Flat lock bars slide by 25 mm along the inner face of PVC doors, and each bar needs two guides that hold it to its door. A bar measures 24 x 10 mm with square edges, its near face runs 7 mm off the door, and the parts beside it leave at least 20 mm on either side of its centre line. When somebody pulls the shut door outward, the bar pulls its guide away from the door: allow for a whole pull of 100 N on one guide, in acid fumes at 15 to 35 °C, with eight guides in a cabinet and 160 a year.

The guide is a small PVC block, milled from plate, because PVC can be cemented to the door without a hole through the pane. Its foot of 36 x 20 mm carries 100 N with 100 / 720 = 0.14 MPa.

The bar runs in a closed slot, 10.4 mm high, with a gap of 0.2 mm over each face. A milled slot has round ends, and the bar has square edges. The slot is therefore 32.4 mm wide, which leaves the bar's corners about 0.4 mm on each side. These corners stand 1 mm into the round ends, whose radius is 5.2 mm, and so the bar can move only √(5.2² - 1²) - 5 = 0.1 mm toward the door or away from it. It then bears on its edges, not on the flat of the slot.

Over the bar lies a bridge 4.8 mm thick and 20 mm long. Even if the bar pressed on its middle alone, it would see 100 N x 32.4 mm / 4 / 77 mm³ = 10.5 MPa, about a fifth of what PVC yields at. Under the slot, 6.8 mm of solid foot set the bar's distance from the door. The block is 38 mm wide and so stays within the 20 mm on either side.

The part in FreeCAD (millimetres):

```python
"""Bar guide. The origin lies on the outer face of the door's 8 mm pane, 20 mm in front of the bar's centre line: y points out of the door, the bar runs along z, and the foot is at y = -8."""

import FreeCAD as App
import Part
from FreeCAD import Vector


def mid(pair):
    return (pair[0] + pair[1]) / 2


def span(pair):
    return pair[1] - pair[0]


def about(centre, size):
    return centre - size / 2, centre + size / 2


WALL = 15
THIN = 10
PANE = 8
BAR_WIDTH = 24
BAR_Z = (-WALL - THIN, -WALL)


def pad(xs, ys, zs, r):
    """A rectangle with corner radius r, extruded through zs."""
    box = Part.makeBox(span(xs), span(ys), span(zs), Vector(xs[0], ys[0], zs[0]))
    corners = [e for e in box.Edges if e.BoundBox.ZLength > span(zs) / 2]
    return box.makeFillet(r, corners)


def slot(length, width, point, zs):
    x, y = point
    r = width / 2
    left, right = about(x, length - width)
    z = zs[0]
    outline = Part.Wire([
        Part.LineSegment(Vector(left, y - r, z), Vector(right, y - r, z)).toShape(),
        Part.Arc(Vector(right, y - r, z), Vector(right + r, y, z), Vector(right, y + r, z)).toShape(),
        Part.LineSegment(Vector(right, y + r, z), Vector(left, y + r, z)).toShape(),
        Part.Arc(Vector(left, y + r, z), Vector(left - r, y, z), Vector(left, y - r, z)).toShape(),
    ])
    return Part.Face(outline).extrude(Vector(0, 0, span(zs)))


part = pad(about(0, 38), (BAR_Z[0] - 5, -PANE), about(0, 20), 1)
part = part.cut(slot(BAR_WIDTH + 8.4, span(BAR_Z) + 0.4, (0, mid(BAR_Z)), about(0, 20)))

result = part
Part.show(result)
```
